Two crane hoses feed a grapple, and their pull must not reach the hydraulic fittings. Each hose is clamped to a support on the edge of the hub's top plate.

Heights are from the underside of that plate, which is 20 mm thick and ends in a straight edge 60 mm wide.
- The hose runs upright, its axis 39 mm outside the edge.
- Clamp: 70 mm wide, 30 mm high, its back 24 mm from the hose axis, held by two M10 screws 45 mm apart.
- Clamp centre: 50 mm up for one hose, 88 mm up for the other.
- The clamp must adjust about 3 mm either way toward the hose.
- Pull: 1 kN in any direction at the clamp.
- Outdoors; 80 supports a year, preferably all alike.

Between the plate's edge and the clamp's back lie 39 − 24 = 15 mm. A flat 12 mm plate leaves 3 mm for a shim pack, which can grow to 6 or shrink to nothing.

The worst pull is outward at the upper clamp's top edge, 83 mm above the hub plate: 83 Nm on 80 × 12 mm is 43 MPa. No gusset is needed.

The stay is laser cut from S355, 80 × 118 mm with R8 corners, and welded to the edge. It starts 10 mm below the hub plate, so there is room for a weld above and below. The 80 mm width carries the 70 mm clamp.

Four M10 holes are tapped through, one pair for each clamp height. One part then serves both hoses, and no nuts are needed behind it.

The part in build123d (millimetres):

```python
"""Hose stay. About its foot, which lies 10 below the underside of the hub's top plate; y is up and z points to the hose. It has holes for either hose's clamp, which takes the pull of the crane's hose off the fittings."""

from build123d import *

TINES = 6
PITCH = 360 / TINES
M10 = 10
HEAD_PLATE_H = 995
BLOCK_T = 120
SHUT_LEVEL, OPEN_LEVEL = 29, 67  # ports of the closing and the opening hose, above the underside of the oil distributor that hangs under the hub's top plate
FEED_TURN = 20  # degrees by which a hose's port stands off a tine; it sets no size of the stay
SUPPLY_GRIP = 48
ELBOW_R = 33
CLAMP_W = 30
CLAMP_PITCH = 45
CLAMP_FREE = 45  # hose between an elbow's ferrule and its clamp, over 1.5 diameters
STAY_W, STAY_T, STAY_R, STAY_DROP, STAY_RIM = 80, 12, 8, 10, 20  # it reaches under the head plate and over its upper holes
BLOCK_H = HEAD_PLATE_H - BLOCK_T
FEED_PORTS = [(PITCH + FEED_TURN, SHUT_LEVEL, 0), (-FEED_TURN, OPEN_LEVEL, 0)]
STAY_FOOT = HEAD_PLATE_H - STAY_DROP
CLAMP_UPS = [BLOCK_H + level + ELBOW_R + SUPPLY_GRIP + CLAMP_FREE + CLAMP_W / 2 - STAY_FOOT for _, level, _ in FEED_PORTS]
STAY_HOLES = [(side * CLAMP_PITCH / 2, up) for up in CLAMP_UPS for side in (1, -1)]

with BuildPart() as stay:
    with BuildSketch():
        RectangleRounded(STAY_W, max(CLAMP_UPS) + STAY_RIM, STAY_R, align=(Align.CENTER, Align.MIN))
    extrude(amount=STAY_T)
    with Locations(*STAY_HOLES):
        Hole(M10 / 2)

result = stay.part
```
